A sprung lever that presses a friction roller up between two tyres.
- Datum: pivot axis at the frame's shoulder; x forward, y outboard, z up, in mm.
- Pivot: Ø9 pin, with a retaining washer at y 9.2.
- Roller: centre at x 78, z −10.3 on new tyres, rising to −2.1 with wear. It must find its own place between both tyres, within ±1 along the lever.
- Roller bearings: two, Ø15 bore, from y 18 to 37, inner rings 19.3 outside; held by a washer and a 3/8-16 × 25.4 screw.
- Spring: Ø8, at x −28, y −5.5, pressing down with about 15 N; its seat is at z 1.5 when the roller is at z −6.2.
- Stop: a pin above the spring seat, ending at z 5.7.
- Large wheels begin at y 10.
- Pan: its wall's outer face is at y 3 beside the arm; the finger passes through a window in it, with the sill at z −4.1.
- Lifted by the roller: 40 N outboard at its centre.
- Flooded, chlorinated, sandy; 30,000 a year.

The arm is a plate 3.5 mm thick and about 24 mm deep, which fits inboard of the wheels. The spring bends it edgewise by 15 × 28 = 420 N mm, little more than 1 MPa. Lifting by the roller is its weak spot: 40 N at 70 mm from the eye bends it flatwise to 57 MPa, about acetal's yield, and must be tested.

I mould lever, journal and finger as one piece in acetal, which slides on the pivot without grease. The eye is a slot, 9.4 mm wide with 1 mm of travel each way, so the roller settles against both tyres instead of leaning on one. The eye is 8.8 mm long, which leaves 0.4 mm of side play.

The journal is 14.88 mm thick with two flats. Two mould jaws meet on them and form it without draft, so both bearings fit alike. An 18.5 mm collar touches only the inner ring.

The finger is a trough 11 mm wide inside that cradles the spring, and its floor meets the stop pin.

The model, in CadQuery:

```python
"""Swing axle. A lever about its pivot: the journal of the idler (the roller) at one end, a finger under the spring at the other.
Here x is forward, y up and z outward from the plate's inboard face, 4 mm outboard of the frame's shoulder; the roller is drawn 6.2 mm below the pivot."""

import math
import cadquery as cq

DRAFT = 1
WALL = 3
TYRE_D = 180
TYRE_W = 28
TREAD, TYRE_STRETCH = 2.9, 1.1  # the tyre is drawn as moulded; stretched over its rim, its radius is larger by this
AXLE_Z = TYRE_D / 2
WHEELBASE, TRACK, MID_Y = 256, 192, 28
FRONT_X = WHEELBASE / 2
RIGHT_Y = MID_Y - TRACK / 2
RIM_R = TYRE_D / 2 - TREAD + TYRE_STRETCH
DISH_Z = 7
IDLER_D = 85
IDLER_Z, RUNNING_IDLER_Z = (AXLE_Z - math.sqrt((r + IDLER_D / 2) ** 2 - FRONT_X**2) for r in (TYRE_D / 2, RIM_R + TREAD))  # on the tyres as drawn, and as stretched
IDLER_Y = RIGHT_Y - TYRE_W / 2 + DISH_Z  # its face is flush with the tyres
INNER_BEARING_Z = -13
JOURNAL_D = 14.88
JOURNAL_FLAT = 14.4
JOURNAL_END = 6.3
COLLAR_D = 18.5
WHEEL_THREAD, WHEEL_PITCH, WHEEL_THREAD_DEPTH, WHEEL_HOLE_DEPTH, LEAD_IN, TAP_RUN_OUT = 9.525, 25.4 / 16, 26, 32.5, 3, 3  # 3/8-16 UNC
FOOT_H = 14
DECK_Z = AXLE_Z - FOOT_H / 2
FRAME_HALF = 71
UNDER_DECK = DECK_Z - WALL
PAD_HALF = FRAME_HALF + 1
PIVOT_X = -78
PIVOT_Z = 62
PIVOT_D = 9
PIVOT_END_Y = -53.2
PIVOT_FLOAT = 1  # the eye is slotted this far each way from where the idler meets both stretched tyres
EYE_X = math.hypot(PIVOT_X, PIVOT_Z - IDLER_Z) - math.hypot(PIVOT_X, PIVOT_Z - RUNNING_IDLER_Z)
ARM_Y, ARM_T, ARM_R, FINGER_X, FINGER_Y, FINGER_W, FINGER_T, FINGER_ROOM = -48, 3.5, 13, -106, -38.5, 15, 3.7, 11
SWING_SPRING = dict(wire=0.9, outer=8, active_coils=7, free_length=21.5, fitted_length=16.5)
FINGER_Z = UNDER_DECK - SWING_SPRING["fitted_length"]
SWING_COLLAR = ARM_Y - IDLER_Y + INNER_BEARING_Z


def slope(length, degrees=DRAFT):
    """How far a drafted face leans over that length."""
    return length * math.tan(math.radians(degrees))


def belt_normal(a, b):
    """The outward direction, in radians, of the straight that touches circle a and then circle b."""
    return math.atan2(b[1] - a[1], b[0] - a[0]) - math.acos((a[2] - b[2]) / math.dist(a[:2], b[:2]))


def contour(circles):
    """A closed wire that runs like a belt, anticlockwise, round circles (x, y, r); a negative r is a hollow."""
    normals = [belt_normal(a, b) for a, b in zip(circles, circles[1:] + circles[:1])]
    on = lambda c, a: (c[0] + c[2] * math.cos(a), c[1] + c[2] * math.sin(a))
    belt = cq.Workplane("XY").moveTo(*on(circles[0], normals[-1]))
    for k, c in enumerate(circles):
        a, b = normals[k - 1], normals[k]
        turn = (b - a) % math.tau if c[2] > 0 else -((a - b) % math.tau)
        belt = belt.threePointArc(on(c, a + turn / 2), on(c, b)).lineTo(*on(circles[(k + 1) % len(circles)], b))
    return belt.wire().val()


def core_pin(d, tip, mouth):
    """Corners of a cored bore of diameter d at its tip, which opens toward its mouth."""
    return [(0, tip), (d / 2, tip), (d / 2 + slope(abs(mouth - tip), 0.6), mouth), (0, mouth)]


def round_feature(points, origin):
    """A round feature along z from origin, revolved from its (radius, height) corners."""
    return cq.Workplane("XZ", origin=origin).polyline(points).close().revolve(360, (0, 0, 0), (0, 1, 0))


def journal(start):
    """Corners of an axle's journal, from the collar at start to its end, in the lever's z."""
    return [(COLLAR_D / 2, start), (JOURNAL_D / 2, start), (JOURNAL_D / 2, start + JOURNAL_END - INNER_BEARING_Z - 0.6), (JOURNAL_D / 2 - 0.5, start + JOURNAL_END - INNER_BEARING_Z), (0, start + JOURNAL_END - INNER_BEARING_Z)]


def journal_flats(start, centre):
    """What is left off both sides of a journal that begins at start, in the lever's z."""
    x = (JOURNAL_FLAT + 1) / 2
    return cq.Workplane("XY", origin=(*centre, start)).pushPoints([(x, 0), (-x, 0)]).rect(1, 6).extrude(JOURNAL_END - INNER_BEARING_Z)


def screw_hole(end, tapped):
    """Corners of the hole for a wheel screw in a journal that ends at end; before tapping it is a cored hole."""
    core, floor, bottom = (WHEEL_THREAD - WHEEL_PITCH) / 2, end - WHEEL_THREAD_DEPTH, end - WHEEL_HOLE_DEPTH
    mouth = [(WHEEL_THREAD / 2 + 0.2, end - LEAD_IN), (WHEEL_THREAD / 2 + 0.3, end), (0, end)]
    cored = core_pin(2 * core - 0.7, bottom, end - LEAD_IN)
    if not tapped:
        return [*cored[:3], *mouth]
    return [*cored[:2], (core - 0.3, floor - TAP_RUN_OUT - 0.2), (core, floor - TAP_RUN_OUT), (core, floor), (WHEEL_THREAD / 2, floor), (WHEEL_THREAD / 2, end - LEAD_IN), *mouth]


tapped = True

idler, finger, seat = (-PIVOT_X, IDLER_Z - PIVOT_Z), FINGER_X - PIVOT_X, FINGER_Z - PIVOT_Z
hub, face = MID_Y - PAD_HALF - 0.2 - ARM_Y, ARM_Y - PIVOT_END_Y - 0.2

arm = (
    cq.Sketch()
    .face(contour([(0, 0, ARM_R - 1), (*idler, ARM_R)]))
    .face(contour([(finger, 0.5, 8.5), (0, 0, ARM_R - 2)]))
    .clean()
)
swing = (
    cq.Workplane("XY")
    .placeSketch(arm)
    .extrude(ARM_T, taper=2)
    .union(round_feature([(0, ARM_T - 1), (COLLAR_D / 2 + 0.2, ARM_T - 1), *journal(SWING_COLLAR)], (*idler, 0)))
    .cut(journal_flats(SWING_COLLAR, idler))
    .cut(round_feature(core_pin(COLLAR_D - 6.4, SWING_COLLAR - 3.3, 0), (*idler, 0)))
    .cut(round_feature(screw_hole(SWING_COLLAR - INNER_BEARING_Z + JOURNAL_END, tapped), (*idler, 0)))
)

for end in (-hub, face):  # the eye is slotted, so that the idler settles on both tyres
    swing = swing.union(
        cq.Workplane("XY", origin=(EYE_X, 0, 0)).slot2D(2 * PIVOT_FLOAT + PIVOT_D + 6, PIVOT_D + 6).extrude(end, taper=2)
    )
swing = swing.cut(
    cq.Workplane("XY", origin=(EYE_X, 0, -hub))
    .slot2D(2 * PIVOT_FLOAT + PIVOT_D + 0.4, PIVOT_D + 0.4)
    .extrude(hub + face, taper=0.6)
)

# the finger is a trough that cradles the spring
reach = FINGER_Y + 5 - ARM_Y
lean = slope(reach, 0.5)
room = (
    cq.Workplane("XY", origin=(finger, seat + 0.1 + 3 / 2, -reach))
    .rect(FINGER_ROOM + 2 * lean, 3 + 2 * lean)
    .extrude(reach, taper=0.5)
)
trough = (
    cq.Workplane("XY", origin=(finger, seat - FINGER_T + (FINGER_T + 2) / 2, 0))
    .rect(FINGER_W, FINGER_T + 2)
    .extrude(-reach, taper=0.5)
    .cut(room)
)

result = swing.union(trough)
```
